Two rectangular size 10B connectors bring power and signals into a robot's base, and this part mounts them. The datum is the centre of the base's cable window, which is 94 mm wide and 76 mm high.

Each connector needs an opening 35 × 73 mm and four M4 threads at 32 × 83 mm; its screws stand 4 mm out of its flange. It is 57 mm wide over its locking levers, and both levers must swing. The base's flat face is 110 mm wide and runs from 66 mm below the datum to 82 mm above, with M4 threads 45 mm to each side, 55 mm below and 73 mm above. A flat rubber gasket lies between. People pull on these plugs, so it mustn't flex much. IP54 applies. Make 60 a year.

The connector screws enter by 4 mm, so a 4 mm plate gives them one diameter of thread without nuts behind. That is also stiff enough to seal on four corner screws, and a laser cuts 5052 of that thickness cleanly.

The levers set the spacing. At 60 mm between centres, two connectors 57 mm wide leave 3 mm between their levers. The openings then span 95 mm, 1 mm more than the window, and the levers overhang the plate by 4.5 mm on each side, where nothing is in their way.

The plate is 108 × 142 mm with 4 mm corners, and stays inside the base's face. Both connectors are centred on the window, which puts them 9 mm below the plate's own middle. The four fixing holes are 4.5 mm, and the eight connector holes are tapped through.

The model, in FreeCAD:

```python
"""Connector plate. The origin is the middle of its back, z points out of the base and y down: so the window's centre, the datum, lies at y = 9.
WINDOW_Z and PANEL_Z are the heights of the window's centre and the plate's middle over the base's underside."""

import FreeCAD as App
import Part
from FreeCAD import Vector

CLEAR = {3: 3.4, 4: 4.5, 5: 5.5, 6: 6.6, 8: 9, 16: 17.5}
WINDOW_Z = 78
PANEL_W, PANEL_H, PANEL_T, PANEL_Z = 108, 142, 4, 87
PANEL_SCREWS = (90, 128)
CONNECTOR_PITCH, CONNECTOR_CUT, CONNECTOR_HOLES = 60, (35, 73), (32, 83)  # size 10B bulkhead housing, 57 over its levers


def grid(width, height):
    return [Vector(i * width / 2, j * height / 2, 0) for i, j in ((1, 1), (-1, 1), (-1, -1), (1, -1))]


def rounded_block(width, height, radius, centre=Vector(0, 0, 0)):
    """A block as thick as the panel, with rounded upright edges."""
    block = Part.makeBox(width, height, PANEL_T, centre - Vector(width / 2, height / 2, 0))
    upright = [e for e in block.Edges if abs(e.CenterOfMass.z - PANEL_T / 2) < 0.01]
    return block.makeFillet(radius, upright)


CONNECTOR_SPOTS = [Vector(side * CONNECTOR_PITCH / 2, PANEL_Z - WINDOW_Z, 0) for side in (-1, 1)]
# diameter and spots; the second set is tapped through
PANEL_HOLES = [(CLEAR[4], grid(*PANEL_SCREWS)),
               (4, [c + p for c in CONNECTOR_SPOTS for p in grid(*CONNECTOR_HOLES)])]

cutters = [rounded_block(*CONNECTOR_CUT, 3, spot) for spot in CONNECTOR_SPOTS]
cutters += [Part.makeCylinder(d / 2, PANEL_T, spot) for d, spots in PANEL_HOLES for spot in spots]

plate = rounded_block(PANEL_W, PANEL_H, 4).cut(cutters)

result = plate
Part.show(result)
```
